Push rods in a pallet truck's forks swing the load wheels down, and each rod needs a hinged end at both ends whose distance can be set at assembly. The end turns through about 48° on a 16 mm pin in a lined bush, 18 mm outside and 20 long, between two plates 26 mm apart. The surface of a 44 mm tube lies 18 mm from the pin's axis. The rod is a 25 × 30 bar whose end face stands 62 mm from that axis, with an M16 thread tapped 40 deep and an 8 mm locknut against it. The worst push is 45 kN, near a dusty floor. The truck maker uses 800 a year.

The tube leaves 18 mm round the pin, so the eye is a 32 mm ball end: 2 mm clear of the tube, with 7 mm of steel round the bush at its middle and 3 at its ends. Two flats bring it to 20 mm, the bush's length, which leaves 3 mm a side between the plates for shims.

Ball, shank and thread are all round, so the part is turned from bar; then the flats are milled and the eye is reamed to 18. Sharp mouths would shave the bush's 1 mm wall as it is pressed in, so both have a 0.5 mm chamfer, which leaves 3 mm of steel at the flats. The shank ends 92 mm from the pin. That puts 30 mm of thread in the rod and keeps 10 mm of the hole for adjustment. The thread starts 40 mm from the pin, so the locknut has room to run back.

At 45 kN the M16 thread's 157 mm² carries 287 MPa. That is too close to yield for S355, hence 42CrMo4, zinc plated against rust.

The part in CadQuery (millimetres):

```python
"""Rod eye."""

import cadquery as cq

LINK_T = 20
ROD_PIN_D = 16
BUSH_OD = {12: 14, 16: 18, 20: 23, 25: 28, 30: 34}  # ISO 3547 wrapped bushes
ROD_THREAD = 16
EYE_D = 32
EYE_L = 92
LEAD_IN = 0.5  # at both mouths of the eye, for the bush

rod = cq.Workplane("XY").circle(ROD_THREAD / 2).extrude(EYE_L).faces(">Z").chamfer(1.3)

eye = (
    cq.Workplane("XY")
    .sphere(EYE_D / 2)
    .rotate((0, 0, 0), (0, 0, 1), 90)
    .union(rod)
    .intersect(cq.Workplane("XY").box(2 * EYE_D, LINK_T, 2 * EYE_L + EYE_D))
)

bore = cq.Workplane("XZ").circle(BUSH_OD[ROD_PIN_D] / 2).extrude(LINK_T, both=True)
eye = eye.cut(bore)
eye = eye.faces("|Y").edges(cq.selectors.RadiusNthSelector(0)).chamfer(LEAD_IN)

result = eye
```
